A print head is pulled by two toothed belts. At each side, one jaw must clamp an end of both belts equally.

Datum: the axis of an M3 screw running along y into the head; x points outward along the belts, z up.

- Belts: 2GT, 6 mm wide, 2 mm pitch, at z = −5 and +5. Their pitch lines lie at y = −1.63 and +1.63. This is the head's right side; on the left, the two depths change places.
- Teeth face +y. The backs rest on fixed pads from x = −9 to 9.
- A fixed rib between the belts, 3.6 mm high, runs from x = −6 outward and reaches y = 2.63.
- A fixed block begins at x = −9.2.
- A cover at y = 10.5 must clear the jaw and its screw head.
- Each belt may pull outward with 76 N at motor stall.
- The same piece must serve both sides of the head.
- 400 a year; air up to 60 °C.

Equal clamping calls for a jaw that rests only on the two belts and rocks on its screw. The belts lie at different depths, so it has two stepped pads, each 18 mm long with nine tooth grooves. They squeeze the belts by 0.1 mm.

Sintered PA12 forms the grooves directly. At 76 N, each tooth carries 8.4 N, or about 2 MPa of shear in the 0.8 × 4.8 mm land beside it. The outermost land is only 0.4 mm thick, too thin to count on when sintered; without it the other eight carry 9.5 N each, or 2.5 MPa.

A 4 mm back plate joins the pads and ends at y = 7.4, leaving room for a washer and a low screw head. A 3 mm thick key hooks behind the rib's inner end against the outward pull.

The key cannot take a full stall alone: 152 N at a 2.1 mm lever gives 66 MPa at its root, above nylon's 45 MPa, which falls further at 60 °C. Friction under the clamped belts must carry part, which needs a pull test at that heat.

Turned half round about its screw, the jaw fits the other side.

The part in CadQuery (millimetres):

```python
"""Belt jaw. Lies about its screw, on which it rocks: it is clamped on its two belt ends alone, and squeezes both alike; its key meets the head's rib."""

import math
import cadquery as cq

SIDES = (-1, 1)
CLEAR = {2: 2.4, 2.5: 2.9, 3: 3.4, 4: 4.5, 5: 5.5}  # ISO 273 medium
CARRIAGE_ALONG = 16
IDLER_Y = CARRIAGE_ALONG / 2
BELT_PITCH = 2
BELT_W = 6
BELT_LAND = 0.254
BELT_TIP = 1.0
PULLEY_TEETH = 20
PITCH_R = PULLEY_TEETH * BELT_PITCH / (2 * math.pi)
LOWER, UPPER = 19, 29
LEVEL = {-1: UPPER, 1: LOWER}  # the belt that each side's motor drives
JAW_REAR = 3.4
JAW_T = 4
JAW_KEY = 3
BELT_END_L = 18
BELT_SQUEEZE = 0.1
BELT_LINE = IDLER_Y - PITCH_R
BELT_ENDS = [(s, h, BELT_LINE if h != LEVEL[s] else -BELT_LINE) for s in SIDES for h in (LOWER, UPPER)]
JAW_MID = (LOWER + UPPER) / 2

JAW_PAD = BELT_W / 2 - 0.6
RIB_HALF = (UPPER - LOWER - BELT_W) / 2 - 0.2


def belt_teeth(length):
    """Where the teeth stand on a straight piece of belt."""
    count = int(length / BELT_PITCH)
    return [(length - (count - 1) * BELT_PITCH) / 2 + k * BELT_PITCH for k in range(count)]


half = BELT_END_L / 2
jaw = (
    cq.Workplane("XZ", origin=(0, JAW_REAR, 0))
    .rect(BELT_END_L, 2 * (UPPER - JAW_MID) + BELT_W)
    .circle(CLEAR[3] / 2)
    .extrude(-JAW_T)
)
key = (
    cq.Workplane("XZ", origin=(JAW_KEY / 2 - half, JAW_REAR, 0))
    .rect(JAW_KEY, 2 * (RIB_HALF - 0.2))
    .extrude(JAW_REAR)
)
jaw = jaw.union(key)  # the key hooks behind the body's rib
for _, h, line in BELT_ENDS[2:]:
    face = line + BELT_LAND - BELT_SQUEEZE
    pad = (
        cq.Workplane("XZ", origin=(0, JAW_REAR, h - JAW_MID))
        .rect(BELT_END_L, 2 * JAW_PAD)
        .extrude(JAW_REAR - face)
    )
    teeth = (
        cq.Workplane("XZ", origin=(0, face, h - JAW_MID))
        .pushPoints([(s - half, 0) for s in belt_teeth(BELT_END_L)])
        .rect(1.2, 2 * JAW_PAD)
        .extrude(BELT_TIP, both=True)  # 2GT
    )
    jaw = jaw.union(pad.cut(teeth))

result = jaw
```
